Under a drone's hub hangs a box with the battery and the payload. One of these carries each end of it, 240 a year, and the same piece should serve front and rear. The datum is the hub's axis and the level of the four spacers that the supports hang from. Each has two M5 screws, 40.2 mm either side of the middle and 109.6 mm from the axis. The box's end panel has its inner face at 125.5 mm and is held by M4 screws 30.5 mm down, at 26, 57 and 88 mm either side. At the rear a 36 x 17 mm battery socket passes through, centred 31.5 mm down. The box is 235 mm wide inside, and its flanges begin 46 mm down. In a hard landing the box pulls with 1,250 N in all.

Two upright screws hold it to the hub and six come in from the end, so the natural shape is an angle. I laser cut and bend it from 3 mm 5052-H32, which takes a 3 mm inside radius without cracking. It is 232 mm long, which leaves 1.5 mm at each side of the box.

The top leg is 28 mm wide and reaches past the M5 holes. In a hard landing each screw carries 313 N, 12.9 mm from the upright leg. If a 30 mm strip of the leg bears this, the stress is 313 x 12.9 / 45 mm³ = 90 MPa, about half the yield strength.

The upright leg is 44 mm deep and stops 2 mm above the box's flanges. Its six 5.4 mm holes take self-clinching M4 nuts, since nobody can hold a nut inside the closed box. A 36.6 x 17.6 mm window clears the socket. At the front it is unused, and one piece fits both ends.

The part in CadQuery (millimetres):

```python
"""Hanger rail, drawn at the box's front end. The z axis is the hub's; z = 0 is 38.5 mm above the brief's level, the spacers' undersides, where the rail's top lies."""

import math

import cadquery as cq

ARMS = 6
PITCH = 360 / ARMS
CLEAR = {3: 3.4, 4: 4.5, 5: 5.5}
STUB_H = 52
SPACER_ROWS = (115, 150, 185)
SPACER_Y = 20
PLATE_T = 2.5
DECK_TOP = STUB_H / 2 + PLATE_T
BOX_Y = 125.5
HANGER_L, RAIL_T, RAIL_L, RAIL_TOP_W, RAIL_H, CLINCH_HOLE = 10, 3, 232, 28, 44, 5.4
BOX_TOP = -DECK_TOP - HANGER_L
HANGER_X = SPACER_ROWS[0] * math.cos(math.radians(PITCH)) - SPACER_Y * math.sin(math.radians(PITCH))
HANGER_Y = SPACER_ROWS[0] * math.sin(math.radians(PITCH)) + SPACER_Y * math.cos(math.radians(PITCH))
TOP_ROW_X, TOP_ROW_Z = (26, 57, 88), -69
INLET = (36, 17)


def angle_section(a, b, t, r, plane):
    """A bent angle: the outer corner at the origin, legs a along x and b along y, inside radius r."""
    return (
        cq.Workplane(plane)
        .moveTo(r + t, 0)
        .lineTo(a, 0)
        .lineTo(a, t)
        .lineTo(r + t, t)
        .tangentArcPoint((t, r + t), relative=False)
        .lineTo(t, b)
        .lineTo(0, b)
        .lineTo(0, r + t)
        .tangentArcPoint((r + t, 0), relative=False)
        .close()
    )


TOP_ROW = [(s * x, TOP_ROW_Z) for x in TOP_ROW_X for s in (-1, 1)]
INLET_Z = TOP_ROW_Z - 1

rail_plane = cq.Plane(origin=(0, -BOX_Y, BOX_TOP), xDir=(0, 1, 0), normal=(-1, 0, 0))
inlet = cq.Sketch().rect(INLET[0] + 0.6, INLET[1] + 0.6).vertices().fillet(2)

rail = (
    angle_section(RAIL_TOP_W, RAIL_H, RAIL_T, RAIL_T, rail_plane)
    .extrude(RAIL_L / 2, both=True)
    .faces(">Z")
    .workplane(origin=(0, 0, BOX_TOP))
    .pushPoints([(-HANGER_X, -HANGER_Y), (HANGER_X, -HANGER_Y)])
    .hole(CLEAR[5])
    .faces("<Y")
    .workplane(origin=(0, -BOX_Y, 0))
    .pushPoints(TOP_ROW)
    .hole(CLINCH_HOLE)
    .faces("<Y")
    .workplane(origin=(0, -BOX_Y, INLET_Z))
    .placeSketch(inlet)
    .cutBlind(-RAIL_T)
)

result = rail
```
